A bin trailer is pulled by a single member between its hitch eye and its frame. Measured back from the hitch pin, a 20 mm eye plate lies on the member's top as far as 230 mm, a 60 mm wide cross tie rests on it at 1,880 mm, and it ends against a cross tube's front face at 2,330 mm; at its own level a fixed hitch plate of 45 mm radius surrounds the pin, and at 70° of swing to either side a stop meets its flank 75 mm from the pin and 40 mm from its centreline. It must take 3.7 kN of pull and 1.5 kN up or down at the pin, outdoors on rough ground, and 20 are made a year.

The vertical load decides the section. From the pin to the tie's front face is 1,850 mm, so 1.5 kN gives 2.8 kN m. An 80 x 80 x 8 mm hollow section, with a modulus of about 46,000 mm³, sees 60 MPa. The pull adds only a few MPa, so S355 leaves room for shocks.

A square tube suits the stops too: its flat flanks lie 40 mm from the centreline, where the stops expect them, and the 8 mm wall takes their knocks. It is equally stiff up and sideways.

The tube starts 55 mm behind the pin. That clears the 45 mm hitch plate by 10 mm, yet lies ahead of the stops' contact at 75 mm. It runs 2,275 mm to the cross tube and is sawn square at both ends, since everything it meets is level or square to it. The eye, tie and cross tube are welded on before painting.

CAD program (CadQuery, mm):

```python
"""Drawbar. z runs back along it from its front end, which lies 55 mm behind the hitch pin; y points up."""

import cadquery as cq

SQ80 = (80, 80, 4)
CORNER = 1.5  # their corner radius, in walls
CROSS_Y = (1990, 2700, 3200, 3950)
GANTRY_Y = (6440, 9560)
AXLE = (80, 80, 8)  # and the drawbar
HITCH_Y = CROSS_Y[-1] + 120
DRAWBAR_FROM = HITCH_Y + 55


size = AXLE
length = GANTRY_Y[0] - SQ80[0] / 2 - DRAWBAR_FROM

w, h, wall = size
bore = (
    cq.Workplane("XY")
    .rect(w - 2 * wall, h - 2 * wall)
    .extrude(length)
    .edges("|Z")
    .fillet((CORNER - 1) * wall)
)
tube = (
    cq.Workplane("XY")
    .rect(w, h)
    .extrude(length)
    .edges("|Z")
    .fillet(CORNER * wall)
    .cut(bore)
)

result = tube
```
